In the corners of a table-football field, a slowing 34 mm ball has to be rolled back toward play. The field is flat tempered glass, which cannot be drilled, with upright cabinet walls 1 mm outside its edges. Measured from the glass corner, a border strip begins at 236 mm along the long edge; it is 40 mm wide, 4 mm high at the wall and 0.5 mm at its inner edge, and its slope must carry on into this part. Along the short edge the goal frame begins at 241 mm. A rod and its fittings pass overhead, so nothing may stand higher than 45 mm. The room is at 10 to 40 °C, and 8,000 pieces a year are needed, for all four corners.

The ball needs a steady fall out of the corner and an edge that it can roll over. I mould the ramp in ABS, symmetrical about its diagonal, so that one mould serves all four corners.

- **Slope:** 6 degrees, from a 0.5 mm land on a line 220 mm along each edge to about 17 mm at the corner.
- **Arms:** 40 mm wide and 235 mm long, with the border strip's own slope. They stop 1 mm short of the strip, which leaves room to grow, and 6 mm short of the goal frame.
- **Underside:** hollowed to a 2.5 mm skin, as a solid corner 17 mm thick would sink and cool slowly.
- **Fixing:** ABS grows more than glass, so elastic foam tape holds it. A seat 16 mm wide and 0.9 mm deep runs across the corner for tape of 12 x 1 mm, which stands 0.1 mm proud and is pressed onto the glass.

The upright sides have 1 degree of draft.

CAD program (FreeCAD, mm):

```python
"""Corner ramp. Two arms of the side strip's slope, and a hollow slope across the corner, with a seat for the tape behind its edge."""

from math import radians, sqrt, tan
import FreeCAD as App
import Part
from FreeCAD import Vector

STRIP_W, STRIP_H, RAMP_ARM, RAMP_CUT, RAMP_SLOPE, RAMP_WALL = 40, 4, 235, 220, 6, 2.5
LIP = 0.5  # the land at the thin edge of strips and ramps
TAPE_SEAT_W = 16
TAPE_SEAT_DEPTH = 0.9
RAMP_TAPE_AT = 127


slope = tan(radians(RAMP_SLOPE))
draft = tan(radians(1))
arm_normal = Vector(0, (STRIP_H - LIP) / STRIP_W, 1)
corner_origin = Vector(RAMP_CUT, 0, LIP)
corner_normal = Vector(slope / sqrt(2), slope / sqrt(2), 1).normalize()


def polygon_face(points):
    return Part.Face(Part.makePolygon(points + [points[0]]))


def wedge(outline, origin, normal):
    """Convex outline on the ground, with drafted sides up to the plane through origin."""
    foot = [Vector(x, y, 0) for x, y in outline]
    head = []
    for i, corner in enumerate(foot):
        a = (foot[i - 1] - corner).normalize()
        b = (foot[(i + 1) % len(foot)] - corner).normalize()
        rise = (a + b) * (draft / a.cross(b).Length) + Vector(0, 0, 1)
        head.append(corner + rise * ((origin - corner).dot(normal) / rise.dot(normal)))
    faces = [polygon_face(foot), polygon_face(head)]
    for i in range(len(foot)):
        faces.append(polygon_face([foot[i - 1], foot[i], head[i], head[i - 1]]))
    return Part.Solid(Part.Shell(faces))


def recess(reach, origin, normal):
    side = reach * sqrt(2) - RAMP_WALL
    outline = [(RAMP_WALL, RAMP_WALL), (side, RAMP_WALL), (RAMP_WALL, side)]
    return wedge(outline, origin, normal)


arm = wedge(
    [(0, 0), (RAMP_ARM, 0), (RAMP_ARM, STRIP_W), (0, STRIP_W)],
    Vector(0, 0, STRIP_H),
    arm_normal,
)
corner = wedge([(0, 0), (RAMP_CUT, 0), (0, RAMP_CUT)], corner_origin, corner_normal)
hollow = recess(
    RAMP_TAPE_AT - TAPE_SEAT_W / 2,
    corner_origin - corner_normal * RAMP_WALL,
    corner_normal,
)
seat = recess(
    RAMP_TAPE_AT + TAPE_SEAT_W / 2, Vector(0, 0, TAPE_SEAT_DEPTH), Vector(0, 0, 1)
)
other_arm = arm.mirror(Vector(0, 0, 0), Vector(1, -1, 0))
ramp = arm.fuse(other_arm).fuse(corner).cut(hollow).cut(seat).removeSplitter()

result = ramp
Part.show(result)
```
